- Sits between a battery pack and the upturned front end of its tray, and keeps the pack off two screw heads there.
- Gap between pack and tray end: 4 mm.
- Pack: front face 88 wide, from 1.2 to 76.2 mm above the tray's underside; mass 2.5 kg.
- Tray end: 88 wide, flat from 2.7 to 42 mm above the same underside.
- Screw heads: 7.6 mm across and 2.2 high, 70 mm apart about the middle, 12 mm above the underside. They hold the tray's pull handle.
- Load: the pack leaning forward with its full weight, 25 N.
- One per aircraft, 40 a year. Warm, and at times damp, as outside air cools the fuselage; the pack is changed often.

The heads stand 2.2 mm into a 4 mm gap, so a pad that fills the gap and gives less than 1.8 mm keeps the pack clear of them. I use 4 mm closed-cell EPDM foam sheet, which soaks up no water, laser-cut and stuck to the tray, where it stays when the pack is changed.

It is as wide as the pack, 88 mm, and 36 high. It starts 4 mm above the tray's underside, clear of the bend, and ends 2 mm below the top of the tray end. The area is about 3,050 mm², so 25 N presses it with only 8 kPa. The foam must be a grade that takes 14 to 35 kPa to give a quarter of its thickness; it then gives less than 1 mm here. Upholstery foam is too soft: it gives 40% at some 4 kPa, and would let the pack onto the heads.

Two 8.4 mm holes let the heads sit inside the foam with 0.4 mm all round. Without them the foam would be pinched to 1.8 mm over each head and would push the pack there. The corners have a 3 mm radius.

The part in FreeCAD (millimetres):

```python
"""Pack pad. Keeps the front pack off the heads of the handle's screws.

The origin is midway between the screws, 12 above the tray's underside, on the pack's face. x runs across the tray, y up, z toward the tray end.
HANDLE_Z and PACK_PAD_Z are heights from a level 44 below the tray's underside.
"""

import math
import FreeCAD as App
import Part
from FreeCAD import Vector

HANDLE_Z = 56
HANDLE_PITCH = 70
PACK_PAD_HEIGHT, PACK_PAD_Z = 36, 66
PACK = (195, 88, 75)
PAD = 4


def circle_of(count, pcd, start=0):
    return [(pcd / 2 * math.cos(a), pcd / 2 * math.sin(a)) for a in (math.radians(start + 360 * k / count) for k in range(count))]


HANDLE_SCREWS = circle_of(2, HANDLE_PITCH)

corner = Vector(-PACK[1] / 2, PACK_PAD_Z - HANDLE_Z - PACK_PAD_HEIGHT / 2, 0)
part = Part.makeBox(PACK[1], PACK_PAD_HEIGHT, PAD, corner)
part = part.makeFillet(3, [e for e in part.Edges if e.BoundBox.ZLength > PAD / 2])
for x, y in HANDLE_SCREWS:
    part = part.cut(Part.makeCylinder(4.2, PAD + 2, Vector(x, y, -1)))

result = part
Part.show(result)
```
